The hollow reducer that rolls a robot's wrist is driven by a small motor shaft beside it. A wheel on the reducer's input takes the drive. Datum: the input's end face, positive toward the reducer.

- Input: Ø34 outside, six M3 threads on a 27.5 mm circle. The reducer's case begins at +6 mm.
- Pinion: 26 teeth, module 1, 20°, axis 34 mm away, teeth from −9 to −1 mm.
- A Ø17 tube spins independently through the middle.
- Another wheel turns behind, with its face at −11 mm. A neighbouring shaft's hub comes within 25.5 mm of the axis.
- Peak torque 1.2 N m, up to 4700 rpm, reversing.
- Runs in grease.
- Quantity: 400 a year.

Only 11 mm are free behind the input, and the pinion's teeth take eight of them. The wheel therefore puts its teeth behind the end face and its seat around the input.

The 34 mm centres give 2 × 34 − 26 = 42 teeth and a tip diameter of 44 mm, 3.5 mm clear of the neighbouring hub. At peak the tooth force is only 1.2 / 0.021 = 57 N. Wear and speed, not strength, call for 16MnCr5, hobbed and case-hardened.

A collar 3 mm deep fits over the Ø34 input; its bore is ground after hardening, so the teeth run true. The middle is bored to 19.5 mm, 1.25 mm clear of the spinning tube. Six M3 screws hold the wheel. Their heads are sunk 3.2 mm, because the next wheel turns only 2 mm behind.

CAD program (CadQuery, mm):

```python
"""A4 wheel."""

import math
import cadquery as cq

LEAD = 0.5  # lead-in chamfers
CLEAR = {3: 3.4}
HEAD = {3: 5.5}  # ISO 4762


def polar(radius, angle):
    return radius * math.cos(math.radians(angle)), radius * math.sin(math.radians(angle))


INLET = 34  # diameter of the reducer's input
WRIST_MODULE, WRIST_TEETH = 1, 42
BACKLASH = 0.06


def tip(module, teeth):
    return module * (teeth + 2)


def half_tooth(module, teeth, radius, backlash):
    """Half the angle of an involute tooth at that radius, in radians."""
    base, involute = module * teeth / 2 * math.cos(math.radians(20)), lambda a: math.tan(a) - a
    return (math.pi / 2 - backlash / module) / teeth + involute(math.radians(20)) - involute(math.acos(min(base / radius, 1)))


WHEEL_PCD = 27.5
face = (-9, -1)  # from, to
tip_r, hub_r, bore_r, seat_r = tip(WRIST_MODULE, WRIST_TEETH) / 2, 38.5 / 2, 19.5 / 2, INLET / 2

# every outside corner is broken
blank = (
    cq.Workplane("XZ")
    .polyline([
        (bore_r + LEAD, -9), (tip_r - LEAD, -9),
        (tip_r, -9 + LEAD), (tip_r, -1 - LEAD),
        (tip_r - LEAD, -1), (hub_r, -1),
        (hub_r, 3 - LEAD), (hub_r - LEAD, 3),
        (seat_r + LEAD, 3), (seat_r, 3 - LEAD),
        (seat_r, 0), (bore_r + LEAD, 0),
        (bore_r, -LEAD), (bore_r, -9 + LEAD),
    ])
    .close()
    .revolve(360, (0, 0), (0, 1))
)

pitch_r = WRIST_MODULE * WRIST_TEETH / 2
root, top = pitch_r - 1.25 * WRIST_MODULE, pitch_r + 1.2 * WRIST_MODULE
flank = [
    polar(r, 180 / WRIST_TEETH - math.degrees(half_tooth(WRIST_MODULE, WRIST_TEETH, r, BACKLASH)))
    for r in (root, (root + top) / 2, top)
]
mirrored = [(x, -y) for x, y in flank]
gap = (
    cq.Workplane("XY", origin=(0, 0, face[0]))
    .moveTo(*mirrored[0])
    .threePointArc(mirrored[1], mirrored[2])
    .lineTo(*flank[2])
    .threePointArc(flank[1], flank[0])
    .close()
    .extrude(face[1] - face[0])
)
gaps = (
    cq.Workplane("XY")
    .polarArray(0, 180 / WRIST_TEETH, 360, WRIST_TEETH)
    .eachpoint(lambda loc: gap.val().moved(loc))
)

# Counterbored holes for cap screws
result = (
    blank.cut(gaps)
    .faces("<Z")
    .workplane(origin=(0, 0, -9))
    .polarArray(WHEEL_PCD / 2, 0, 360, 6)
    .cboreHole(CLEAR[3], HEAD[3] + 0.5, 3.2)
)
```
